A cargo hood swings up on two hinges along its left eave. Each hinge has a lower leaf on the fixed wall; design the upper leaf, on the hood. All sizes are from the hinge axis, which runs fore and aft.
- The hood's side sheet is upright, with its outer face 11 mm inboard of the axis. It begins 5 mm above the axis and, at the rear hinge, ends at the roof 66 mm above it.
- The leaf is welded edge-on to that face.
- An M6 bolt is the hinge pin. The lower leaf, 4.76 mm thick, lies beside this one with a gap of 0.5 mm.
- The hood opens 105°.
- It weighs about 13 kg; at a 3 g jolt one hinge may take the whole 400 N.
- Exposed to rain. Two per robot make 80 a year.

A flat plate standing edge-on to the hood is stiff in the direction of the load and needs no rolled knuckle. I cut it by laser from 4.76 mm S235, as thick as the leaf it pairs with. At 400 N the M6 bolt presses on it with only 14 MPa.

The eye has a radius of 9.5 mm round a 6.3 mm hole. That stays 1.5 mm clear of the wall face, so it can turn through 105° without rubbing. The close hole leaves the bolt 0.3 mm of play, so the hood can rattle only a little.

Above the eye the plate runs up the sheet for a 60 mm weld, which starts 6 mm above the axis, just over the sheet's lower edge, and at the rear hinge ends at the roof. This length spreads the load into thin sheet. It narrows from 9 mm, at 22 mm above the axis, to 6 mm at the top, so little stands out from the side. It is painted with the welded hood.

The part in FreeCAD (millimetres):

```python
"""Hood leaf, drawn flat in the robot's own measures: x runs left from its middle, y up from the ground. The hinge axis is at (348, 810), along z."""

import FreeCAD as App
import Part
from FreeCAD import Vector

PLATE = 4.76
TUBE = 19.05
DECK_Z = 468
HOUSE_X = 337
POST_H = 327
EAVE_Z = DECK_Z + POST_H + TUBE
HOOD_HINGE = (HOUSE_X + 11, 810)
HOOD_EAR_R = 9.5


def eared(axis, r, t, *points):
    """A lug: a polygon with a round ear at its pivot."""
    corners = [Vector(*p, 0) for p in points]
    polygon = Part.Face(Part.makePolygon(corners + corners[:1]))
    ear = Part.makeCylinder(r, t, Vector(*axis, 0))
    return polygon.extrude(Vector(0, 0, t)).fuse(ear).removeSplitter()


x, z = HOOD_HINGE
shape = eared(
    HOOD_HINGE, HOOD_EAR_R, PLATE,
    (HOUSE_X, z + 66),
    (HOUSE_X, EAVE_Z + 2),
    HOOD_HINGE,
    (x + 7, z + 3),
    (HOUSE_X + 9, z + 22),
    (HOUSE_X + 6, z + 66),
)

result = shape.cut(Part.makeCylinder(6.3 / 2, PLATE, Vector(x, z, 0)))
Part.show(result)
```
